Between the servo and the outer end of the elevator, each front wing of a survey drone needs a rib that holds the skins' shape and passes about 35 N of air load to the spar at 3 g. From the leading edge, y aft and z up from the chord plane, the skins' inside lies at z = 20 and −9 at y = 29, at 29 and −8 at y = 86, and at 24 and −4 at y = 171; the 24.8 mm spar passes at y = 92, z = 10.8. A 2 mm nose web crosses at y = 55, a rear web's front face stands at y = 209.2, a strip lines the nose back to y = 7.3, 3 mm square stringers lie against both skins at y = 103, 140 and 179, and leads to the wing tip pass near y = 130, z = 4 to 16. The yearly need is 120.

Thirty-five newtons ask little of a rib this deep, so 3 mm plywood is enough. Laser cutting gives the contour and all the slots in one pass, and the rib is then varnished.

It runs from just behind the nose strip to y = 209.1, where it is glued to the rear web. The spar's hole is 25.0 mm, which leaves 0.1 mm of glue all round.

The slot for the nose web is 2.4 mm wide and open upwards from z = 8. Rib and web can so be slotted into each other and hold each other square.

Six notches, 3.4 mm wide, sink the stringers level with the rib's edge, so that the skins touch both. A window from y = 109 to 171 passes the leads. The 7 mm flanges above and below it still leave nearly 4 mm under a notch. A 17 mm hole lightens the nose.

The part in CadQuery (millimetres):

```python
"""Front middle rib, drawn flat: x aft and y up from the elevator's hinge line, which lies 227.2 behind the leading edge and 1 above the chord plane."""

import math
from functools import cache
import cadquery as cq

BOND = 0.1  # glue line on a frame
WING_WALL = 0.8
FOIL = [(0, 3.5, 3.5), (0.3, 4.4, 2.7), (1.25, 5.45, 1.93), (2.5, 6.5, 1.47), (5, 7.9, 0.93), (10, 9.6, 0.36), (15, 10.68, 0.09), (20, 11.36, 0),
        (30, 11.7, 0), (40, 11.4, 0), (50, 10.52, 0), (60, 9.15, 0), (70, 7.3, 0), (76, 5.95, 0)]
FOIL_THICKENING = 1.1
SOLE_FROM = 20  # the bottom is flat from this station aft
UPPER, LOWER = 1, -1
CHORD = 284
SPAR_D, SPAR_Y, SPAR_Z = 24.8, 92, 10.8
NOSE_WEB, NOSE_HOLE = 19, 10  # per cent of the chord
STRINGER_STATIONS = (36, 49, 63)  # per cent of the chord, on both sides
HINGE_SHARE, HINGE_Z = 0.8, 1
RIB_T, WEB_T, WEB_Y = 3, 2, -17
RIB_FLANGE, LAP_Z, SLOT_PLAY = 7, 8, 0.4  # ribs and nose web are slotted into each other at this height
STRINGER = 3


def stations(side):
    return [r[0] for r in FOIL if side == UPPER or r[0] <= SOLE_FROM]


@cache
def foil(side):
    """The curved part of one side of the aerofoil of chord 1, from the nose: its points and the curve."""
    rows = FOIL[:len(stations(side))]
    spots = [cq.Vector(r[0] / 100, (r[1 if side == UPPER else 2] - FOIL[0][1] * (1 - r[0] / 100)) * FOIL_THICKENING / 100) for r in rows]
    return spots, cq.Edge.makeSpline(spots, parameters=[math.sqrt(s) for s in stations(side)])


def foil_row(side, station):
    """A point of the aerofoil of chord 1: y, z, the normal's y and z."""
    spots, curve = foil(side)
    last = stations(side)[-1]
    if station >= last:
        run = cq.Vector(1, 0) - spots[-1]
        p, t = spots[-1] + run * ((station - last) / (100 - last)), run.normalized()
    elif station == 0:
        p, t = spots[0], cq.Vector(0, side)
    else:
        p, t = (at(math.sqrt(station), mode="parameter") for at in (curve.positionAt, curve.tangentAt))
    return p.x, p.y, -side * t.y, side * t.x


def on_rib(side, station, out=-BOND):
    """A point of the skin's inside, or out beyond it, in the rib's plane."""
    y, z, ny, nz = foil_row(side, station)
    return cq.Vector(WING_WALL + y * (CHORD - WING_WALL) + ny * out - HINGE_SHARE * CHORD, z * CHORD + nz * out - HINGE_Z)


def skin_curve(spots, side):
    return cq.Edge.makeSpline([spots[s] for s in stations(side)], parameters=[math.sqrt(s) for s in stations(side)])


def stringer_slot(side, station):
    """The middle of a stringer's slot: x toward its skin."""
    ny, nz = foil_row(side, station)[2:]
    return cq.Location(on_rib(side, station, -2 * BOND), cq.Vector(0, 0, 1), math.degrees(math.atan2(nz, ny)))


top, bottom = ({s: on_rib(side, s) for s in stations(side)} for side in (UPPER, LOWER))
tail = on_rib(LOWER, 100)
outline = cq.Wire.assembleEdges([
    skin_curve(top, UPPER),
    cq.Edge.makeLine(top[76], tail),
    cq.Edge.makeLine(tail, bottom[SOLE_FROM]),
    skin_curve(bottom, LOWER),
])
spar_at = (SPAR_Y - HINGE_SHARE * CHORD, SPAR_Z - HINGE_Z)
nose_hole_at = (top[NOSE_HOLE] + bottom[NOSE_HOLE]) * 0.5


def roof(x):
    spots = list(top.values())
    return next(a.y + (b.y - a.y) * (x - a.x) / (b.x - a.x) for a, b in zip(spots, spots[1:]) if x <= b.x) - RIB_FLANGE


def floor(x):
    a = bottom[SOLE_FROM]
    return a.y + (tail.y - a.y) * (x - a.x) / (tail.x - a.x) + RIB_FLANGE


start, end = spar_at[0] + SPAR_D / 2 + 5, top[60].x
window = cq.Wire.makePolygon([cq.Vector(start, floor(start)), cq.Vector(end, floor(end)), cq.Vector(end, roof(end)), cq.Vector(start, roof(start))], close=True)
window = window.fillet2D(3, window.Vertices())

section = (
    cq.Sketch()
    .face(outline)
    .push([spar_at])
    .circle(SPAR_D / 2 + BOND, mode="s")
    .reset()
    .push([(nose_hole_at.x, nose_hole_at.y)])
    .circle((top[NOSE_HOLE].y - bottom[NOSE_HOLE].y) * 0.3, mode="s")
    .reset()
    .push([(on_rib(UPPER, NOSE_WEB, 0).x, LAP_Z - HINGE_Z + 60 / 2)])
    .rect(WEB_T + SLOT_PLAY, 60, mode="s")
    .reset()
    .push([stringer_slot(side, station) for side in (UPPER, LOWER) for station in STRINGER_STATIONS])
    .rect(2 * STRINGER, STRINGER + SLOT_PLAY, mode="s")
    .reset()
    .push([(top[2.5].x - 60 / 2, 0)])  # room for the nose strip
    .rect(60, 100, mode="s")
    .reset()
    .face(window, mode="s")  # cable way
    .push([(WEB_Y - WEB_T / 2 - BOND + 200 / 2, 0)])
    .rect(200, 100, mode="s")
    .reset()
)

result = cq.Workplane("XY").placeSketch(section).extrude(RIB_T / 2, both=True)
```
